- Houses the tilt motor outside a sewer robot's arm, and sets the bearing of the worm that it drives.
- Datum: the mouth of the gear case, on the worm's axis; z runs away from the case.
- Case: M28 x 1 thread, 7 mm deep. The worm's rear bearing, 26 mm outside, has its outer face at z −9; the worm's end, 10 mm thick, reaches z 2.5.
- Worm thrust: up to 1.9 kN either way.
- Motor: 22 mm across, 88 mm long, with a 12 mm pilot 2 mm high and four M2.5 threads on a 17 mm circle.
- End cap: M24 x 1 thread. Its 22.4 mm nose reaches 13.5 mm in and carries a sealing ring.
- The arm's top edge lies 22 mm from the axis at the case, and 18 mm at 108 mm from it.
- Permanently wet, IP68, open to knocks. 20 a year.

Three jobs lie on one axis: pressing on a bearing, holding a motor and keeping water out. One turned tube of stainless 304 does them without a joint in between.

Its nose, 25.6 mm outside and 22 inside, reaches to z −9 and bears only on the bearing's outer ring. The thread behind it draws the tube up and so sets the worm's bearings; a collar with 27 mm flats takes the spanner. The collar stands 0.2 mm clear of the case, so a thread locker must seal this thread all round; it also holds the bearings' setting against the motor's torque, and still lets go with a spanner.

A floor, 4 mm thick, closes the tube at z 1 to 5 except for a 12 mm hole, which centres the motor's pilot and lets the worm's end in. The four motor screws go in from the nose, where their heads stay clear inside the 22 mm bore.

The tube itself is 26 mm outside and 22.5 inside, so 1.75 mm of steel protects the motor. It ends at z 108: behind the motor a plain length of bore remains for the cap's ring, then the cap's thread.

CAD program (build123d, mm):

```python
"""Motor tube. z runs back from the mouth of the gear case. Its nose is drawn up on the worm's rear bearing; the motor is screwed to its floor."""

import math
from build123d import *

BARREL = 31
BARREL_X = (-34, 28)
WORM_HALF = 17
WORM_BEARING = (10, 26, 8)
TUBE_THREAD = 28
CAP_THREAD = 24
TILT_MOTOR_D = 22
TILT_MOTOR_Z = 5
TILT_MOTOR_PCD = 17
TUBE_D = 26
TUBE_L = 108
LEFT = (1, 0, 0)
BACK = (0, 1, 0)
DOWN = (0, 0, -1)
SIDES = (1, -1)
CUT = Mode.SUBTRACT


def polar(r, angle):
    return r * math.cos(math.radians(angle)), r * math.sin(math.radians(angle))


def facing(origin, way, x=None):
    """A place whose z points along way."""
    return Plane(origin, x_dir=x or (BACK if abs(way[0]) > 0.9 else LEFT if not way[0] else Vector(way).cross(Vector(0.0, 0.0, 1.0))), z_dir=way).location


def block(x0, x1, y0, y1, z0, z1, mode=Mode.ADD):
    with Locations(((x0 + x1) / 2, (y0 + y1) / 2, (z0 + z1) / 2)):
        Box(abs(x1 - x0), abs(y1 - y0), abs(z1 - z0), mode=mode)


def section(*rows):
    """The half section of a turned piece. A row is (diameter, z), or (diameter, z, chamfer)."""
    corners, points = [Vector(r[0] / 2, 0, r[1]) for r in rows], []
    for k, (row, p) in enumerate(zip(rows, corners)):
        points += [p + (q - p).normalized() * row[2] for q in (corners[k - 1], corners[(k + 1) % len(rows)])] if len(row) > 2 else [p]
    return Face(Wire.make_polygon(points))


def bore(places, *rows):
    """Holes at places, whose z points out of the piece. The rows (diameter, z) run from the mouth to the bottom."""
    rows = [(0, rows[0][1]), *rows, *([(0, rows[-1][1])] if rows[-1][0] else [])]
    with Locations(*places):
        add(Solid.revolve(section(*rows), 360, Axis.Z), mode=CUT)


def plain(places, d, depth, start=0):
    bore(places, (d, -start), (d, -start - depth))


def spanner_flats(flats, z0, z1):
    """Two flats, toward +x and -x."""
    for s in SIDES:
        block(s * flats / 2, s * flats, -flats, flats, z0, z1, CUT)


TILT_MOTOR_SCREWS = [facing((*polar(TILT_MOTOR_PCD / 2, 45 + 90 * k), TILT_MOTOR_Z - 4), DOWN) for k in range(4)]

nose, floor, room = BARREL_X[0] + WORM_HALF + WORM_BEARING[2], TILT_MOTOR_Z - 4, TILT_MOTOR_D + 0.5
with BuildPart() as tube:
    revolve(section((TILT_MOTOR_D, nose), (WORM_BEARING[1] - 0.4, nose), (WORM_BEARING[1] - 0.4, nose + 2.5), (TUBE_THREAD, nose + 2.5, 0.6), (TUBE_THREAD, -1.5), (TUBE_THREAD - 1.5, -1.5), (TUBE_THREAD - 1.5, 0.2),
                    (BARREL, 0.2, 0.5), (BARREL, TILT_MOTOR_Z + 1, 0.5), (TUBE_D, TILT_MOTOR_Z + 1), (TUBE_D, TUBE_L, 0.3), (CAP_THREAD, TUBE_L), (CAP_THREAD, TUBE_L - 8.5), (room, TUBE_L - 9.5),
                    (room, TILT_MOTOR_Z), (12, TILT_MOTOR_Z), (12, floor), (TILT_MOTOR_D, floor)), Axis.Z)
    spanner_flats(27, 0.2, TILT_MOTOR_Z + 1)
    plain(TILT_MOTOR_SCREWS, 2.9, 4)

result = tube.part
```
